Please design the plate that closes the left end of a tilting cradle and carries its pivot. One per machine, 600 a year. The datum is the tilt axis.

The cradle is a bent steel channel, open below, 140 mm wide outside. Its top is 40 mm above the axis, its outer bend radius is 9.8 mm, and its side walls end 18 mm below the axis. The plate is welded to the channel's end. From 18 to 40 mm below the axis, two side strips run on past that end, with inner faces 66 mm either side of the centre; the plate must pass between them.

The pivot has a 60 mm flange, a 25 mm spigot 6 mm long, and four M6 threads on a 42 mm circle. It carries 400 N, 19 mm outside the plate. A second pivot at the far end must line up with this one.

A flat outline with a few holes suits the laser, and S235 welds to the channel without trouble. I use 7.94 mm plate, so that the 6 mm spigot is seated over its full length and does not come through. The pivot load makes only 400 N × 19 mm = 7.6 N m.

The outline follows the channel: 140 mm wide, 80 mm high, with 9.76 mm radii at the top corners to match the bends. The lower corners are cut off at 45 degrees by 27 mm. Where the side strips begin, 18 mm below the axis, the plate is 65 mm wide to each side and clears their 66 mm.

Four 6.6 mm holes let M6 screws in from inside the cradle. The 25 mm seat is reamed after welding, in line with the far one, because weld shrinkage would spoil a seat finished earlier.

The model, in OpenSCAD:

```openscad
// Left end plate.

$fn = 96;

PLATE_5 = 4.76;
PLATE_8 = 7.94;
CLEAR_6 = 6.6;
JOURNAL = 25;
CRADLE_W = 140;
CRADLE_DEPTH = 80;
CRADLE_T = PLATE_5;
CRADLE_BEND = 5;
END_T = PLATE_8;
TRUNNION_CIRCLE = 21;
eps = 0.01;

CRADLE_ZONE = CRADLE_T + CRADLE_BEND;
lead = 0.5;  // the chamfer at the bore's mouth
corner = 27;

w = CRADLE_W / 2;
h = CRADLE_DEPTH / 2;

module outline() {
    hull() {
        polygon([[-w, corner - h], [corner - w, -h], [w - corner, -h], [w, corner - h]]);
        for (x = [-1, 1])
            translate([x * (w - CRADLE_ZONE), h - CRADLE_ZONE])
                circle(r = CRADLE_ZONE);
    }
}

module end_seat() {
    translate([0, 0, -eps])
        cylinder(d = JOURNAL, h = END_T + 2 * eps);
    translate([0, 0, END_T - lead])
        cylinder(r1 = JOURNAL / 2, r2 = JOURNAL / 2 + lead + eps, h = lead + eps);
}

difference() {
    linear_extrude(END_T)
        difference() {
            outline();
            for (k = [0:3])
                rotate(45 + k * 90)
                    translate([TRUNNION_CIRCLE, 0])
                        circle(d = CLEAR_6);
        }
    end_seat();
}
```
